One rod of a robot's linkage keeps the wrist level, and its foot must stay at a fixed place beside the front arm's foot pin. Design the piece that holds it there.

Measure from that pin: x forward, z up, y to the left from the robot's middle plane. The rod pivots at x = −208, z = 50. A threaded boss, 30 mm across and 20.5 mm long, takes its screw, with the face toward the rod at y = 133.5 mm. The rod's own plane is y = 121 mm. Below lies a welded steel carriage, with a flat top at z = −60 that begins at x = −110. The carriage's side plate stands at y = 185 mm.

The rod pushes or pulls with up to 2.1 kN, at 41 to 114° from level, and reverses with every bag. 120 a year.

A flat bracket standing on the carriage does this, laser-cut from 15.88 mm S235 and welded down. It lies between y = 133.5 and 149.4 mm, so it starts flush with the boss and stays 35 mm clear of the side plate.

The foot is 116 mm long, from x = −106 to 10, and is welded through from both sides. The worst pull acts about 194 mm from its middle, so it bends the foot with 2.1 × 194 = 407 N m. On 15.88 × 116² / 6 = 35,600 mm³ that is 11.4 MPa. The rod pulls 20 mm beside the plate's middle, which adds about 8.8 MPa. Together they make 20.2 MPa, and as the load reverses with every bag, the weld sees a range of 40 MPa. A T-joint welded through its full thickness endures about 50 MPa. A foot that ended at x = −50 would be 56 mm long and bear 43 and 18 MPa, a range of 122 MPa, and would crack in service.

The bracket is welded down before the lug that holds the pin. That lug stands 33 mm from the bracket's inner face, and would leave the torch little room.

The eye has a 30 mm radius round a 30.2 mm hole. That leaves 15 mm of plate all round for welding in the boss. Straight edges run from the eye to the foot.

The part in build123d (millimetres):

```python
"""Levelling base."""

import math
from functools import cache
from build123d import *

def polar(radius, angle):
    return Vector(radius * math.cos(math.radians(angle)), radius * math.sin(math.radians(angle)))


T16 = 15.88
T19 = 19.05
D = Vector(75, 719)
LOWER_CRANK = Vector(-208, 50)
SADDLE_Z = 640
SADDLE_REAR = -120
CRANK_BOSS = (30, 20.5)
CRANK_EYE_R = 30


def wrap(*discs):
    """The outline of a band drawn tight round discs (centre, radius) that are listed anticlockwise."""
    runs = []
    for (a, ra), (b, rb) in zip(discs, discs[1:] + discs[:1]):
        a, b = Vector(a), Vector(b)
        out = math.degrees(math.atan2((b - a).Y, (b - a).X) - math.acos((ra - rb) / (b - a).length))
        runs.append((a + polar(ra, out), b + polar(rb, out), out, b, rb))
    with BuildSketch() as sketch:
        with BuildLine():
            for (start, end, out, centre, radius), (onward, _, next_out, _, _) in zip(runs, runs[1:] + runs[:1]):
                Line(start, end)
                if radius:
                    ThreePointArc(end, centre + polar(radius, out + (next_out - out) % 360 / 2), onward)
        make_face()
    return sketch.face()


SADDLE_DROP = SADDLE_Z + T19 - D.Y


@cache
def make_levelling_base():
    """About the front arm's foot pin, drawn lying flat: x is forward, y is up, and z runs toward the rod from the far face, 149.4 left of the robot's middle.
    The foot is welded through from both sides."""
    with BuildPart() as part:
        extrude(wrap((LOWER_CRANK, CRANK_EYE_R), ((SADDLE_REAR + 14, SADDLE_DROP), 0), ((10, SADDLE_DROP), 0), ((10, SADDLE_DROP + 30), 0)), T16)
        with Locations(LOWER_CRANK):
            Hole(CRANK_BOSS[0] / 2 + 0.1)
    return part.part


result = make_levelling_base()
```
